A sensor near the tip of a stacker's hollow steel fork has a 5 mm cable. It needs a guarded way back to the heel, over a support leg and its roller cheeks that nest inside the fork at every lowering.
Datum: fork's heel, centre line and top face; depths run downward.
- Fork: underside of its top at depth 6, inner side faces at ±84, inside bend radius 8
- Stiffening ribs from ±72 to the sides, below depth 18
- Leg: out to ±62, up to depth 10; cheeks: out to ±74, up to depth 18, from 505 to 835 along the fork
- Cable hole in the heel plate: 6 mm, at 76 off centre and depth 10
- Sensor's cable end: about 1,015 from the heel
- 300 a year

The free space is a strip 12 mm deep under the fork's top, outside the leg. A tube of 8 × 1 mm fits it and has a 6 mm bore for the 5 mm cable. It is stock S235 tube, sawn to length and welded in, so it needs no clips that could catch on the cheeks.

Its centre lies 76 mm off the fork's middle, at depth 10, in line with the hole in the heel plate. There it touches the fork's top just where the bend begins. Its lowest point is at depth 14, 4 mm above the cheeks and the ribs, and it passes the leg 10 mm to the side.

At 930 mm long it covers the whole stretch over the cheeks and ends about 85 mm before the sensor, which leaves the cable room to swing across to the middle.

The part in build123d (millimetres):

```python
"""Fork conduit. Cut from tube 8 x 1.

z runs along the tube from the fork's heel toward its tip; the origin lies 76 off the fork's centre line, at depth 10.
"""

from build123d import *

CONDUIT_D = 8
CONDUIT_L = 930


def boss(d, z0, z1, points=((0, 0),), on=Plane.XY, mode=Mode.ADD):
    with Locations(*[on.location * Pos(x, y, (z0 + z1) / 2) for x, y in points]):
        Cylinder(d / 2, abs(z1 - z0), mode=mode)


def drill(d, points=((0, 0),), on=Plane.XY, depth=None):
    """Holes into a face; through the whole piece if they have no depth."""
    boss(d, *((-depth, 0) if depth else (-2000, 2000)), points, on, Mode.SUBTRACT)


with BuildPart() as tube:
    boss(CONDUIT_D, 0, CONDUIT_L)
    drill(CONDUIT_D - 2)

result = tube.part
```
